- Keeps a loose 1.6 kg window from falling out of the rear half of a hinged lid. It carries half the weight: 1.6 x 9.81 / 2 = 8 N.
- Datum: axis of the round chamber below (x right, y back).
- The window reaches x ±142 and y 148; behind y 89 its right edge steps in to x 106. Its sealing face, 133.5 mm in radius, must sink 1 mm past this part under vacuum; the rest of its underside is 2 mm higher.
- Lid walls: inner faces at x ±143.5 and y 161.5.
- It lies under a steel bar in the lid's back, with M3 threads at x ±45, y 153.5 and at x ±58 and ±119, y 157.5. The last four also take the hinge leaves, which clamp it against the bar.
- A stay, 2 mm thick, swings past at x 123 to 125, y 97 to 128.
- Damp air and some ethanol vapour. 400 a year.

The part has to hold the window's edge without touching its sealing face, so it is a flat U round that face: 1.5 mm DC01 steel, laser cut and powder-coated, with no bends.

The rear bar runs from y 139 to 161.3. It laps 9 mm under the window's back edge and leaves room behind for the screws. Six 3.4 mm holes match the threads, and the hinge screws hold the plate as well as the leaves.

Two arms, 16.5 mm wide, run forward and carry the window along its sides, on the right as far as the step. Their inner edges at x ±126.5 pass the stay with 1.5 mm to spare. They end at y 38, with slanted tips: the inner corner at y 48 is 135.3 mm from the axis, 1.8 mm outside the sealing face. Carried on to the chamber's axis at this width, the arms would stop the window from sinking.

The U's inside corners are R4.

The part in OpenSCAD (millimetres):

```openscad
// Rear retainer. Here y runs back from the cabinet's front face, so the chamber's axis
// is at y = AXIS_Y; z = 0 is the plate's underside.

$fn = 96;

WIDTH = 290;
SHEET = 1.5;
INNER = WIDTH / 2 - SHEET;
CLEAR_3 = 3.4;
LID_BACK = 376;
RETAINER_X = 126.5;
RETAINER_Y = [79, 352];
RETAINER_GAP = [38, 48];
HINGE_Y = 380;
HINGE_X = 88.5;
HINGE_HOLES = [-30.5, 30.5];
HINGE_REACH = 9.5;
REAR_SCREWS = [[-45, 366.5], [45, 366.5]];
LEAF_SCREWS = [for (s = [-1, 1], x = HINGE_HOLES) [s * HINGE_X + x, HINGE_Y - HINGE_REACH]];
AXIS_Y = 213;
BAR_FILLET = 4;

// Round holes through the sheet at these places.
module punch(d, places, reach = 8) {
    for (p = places)
        translate([p[0], p[1], 0])
            cylinder(d = d, h = reach, center = true);
}

edge_y = LID_BACK - SHEET - 0.2;
bar_y = RETAINER_Y[1];
holes = concat(REAR_SCREWS, LEAF_SCREWS);

x = INNER - 0.5;
tip = AXIS_Y + RETAINER_GAP[0];
root = AXIS_Y + RETAINER_GAP[1];
half = [[x, edge_y], [x, tip], [x - 3, tip], [RETAINER_X, root], [RETAINER_X, bar_y]];

module outline() {
    // Fillets the two inner corners, where the arms meet the bar.
    offset(r = -BAR_FILLET)
        offset(delta = BAR_FILLET)
            polygon(concat(half, [for (i = [len(half) - 1 : -1 : 0]) [-half[i][0], half[i][1]]]));
}

difference() {
    linear_extrude(height = SHEET)
        outline();
    punch(CLEAR_3, holes);
}
```
